The moving run of an energy chain travels up and down with a gantry's ram and must be kept straight along it. Heights count from the lower end of the ram's tube, which is 4,150 mm long.

- Chain: 100 mm wide, 64 mm deep. Its centre line runs 60 mm in front of the ram's front face and 36 mm inside the plane of its outer face. It bends away inward.
- The chain's end is fixed by two M6 screws at 535 mm, 32 mm to each side of the centre line, entered from the outer side.
- Guide it from there to at least 3,700 mm.
- Leave the lowest 300 mm free, where cables turn off.
- A fixed switch arm passes the front face; its tip lies 120 mm inward of the outer plane.
- Chain and lines weigh about 12 kg. Make 12 a year.

A standard cold-formed channel, 120 x 60 x 4 mm in S235, fits this chain: inside it is 112 mm wide, 6 mm a side. Its open side faces inward, the way the chain bends. One leg lies flat on the ram's front face and is welded there, so no brackets are needed.

With 60 mm legs the channel stays 60 mm clear of the passing switch arm. The chain stands 8 mm out of it, which still leaves most of its depth guided.

The piece is 3,765 mm long and starts 330 mm above the ram's end, above the place where the cables turn off. It ends at 4,095 mm, inside the tube's length. Two 6.6 mm holes, 205 mm from its lower end, take the chain's screws. Sawing, drilling, welding and paint are all it needs.

The model, in build123d:

```python
"""Duct. x runs up from its lower end, which lies 330 mm above the ram tube's; z runs inward from the outer plane.

DUCT_Z0 and Z_CHAIN_MOVING are heights from a level 1,005 mm below the tube's lower end.
"""

from collections import namedtuple
from build123d import *

OUT, IN, BACK, FRONT, UP, DOWN = (Vector(v) for v in ((1, 0, 0), (-1, 0, 0), (0, 1, 0), (0, -1, 0), (0, 0, 1), (0, 0, -1)))
ON_Z = (Align.CENTER, Align.CENTER, Align.MIN)
CLEAR = {4: 4.5, 6: 6.6, 8: 9, 10: 11, 12: 13.5, 16: 17.5, 20: 22, 24: 26}  # ISO 273 medium


def both(v):
    return -v, v


def grid(xs, ys):
    return [(x, y) for x in xs for y in ys]


DUCT_W, DUCT_H, DUCT_T, DUCT_Z0, DUCT_L = 120, 60, 4, 1335, 3765
Chain = namedtuple("Chain", "width radius pitch screws")
Z_CHAIN = Chain(100, 160, 67, both(32))
CHAIN_END = 80
Z_CHAIN_MOVING = 1500


def shape(*points):
    with BuildSketch() as sketch:
        Polygon(*points, align=None)
    return sketch.sketch


def channel(w, h, wall):
    return shape((-w / 2, 0), (w / 2, 0), (w / 2, h), (w / 2 - wall, h), (w / 2 - wall, wall), (wall - w / 2, wall), (wall - w / 2, h), (-w / 2, h))


def rounds(d, points, way, length, mode=Mode.ADD):
    with Locations(*[Plane(Vector(p), z_dir=way) for p in points]):
        Cylinder(d / 2, length, align=ON_Z, mode=mode)


def holes(d, points, way, depth):
    rounds(d, points, way, depth, Mode.SUBTRACT)


def through(d, spots, t):
    holes(d, [(x, y, 0) for x, y in spots], UP, t)


with BuildPart() as part:
    extrude(Plane.YZ * channel(DUCT_W, DUCT_H, DUCT_T), DUCT_L, dir=OUT)
    through(CLEAR[6], grid([Z_CHAIN_MOVING + CHAIN_END / 2 - DUCT_Z0], Z_CHAIN.screws), DUCT_T)

result = part.part
```
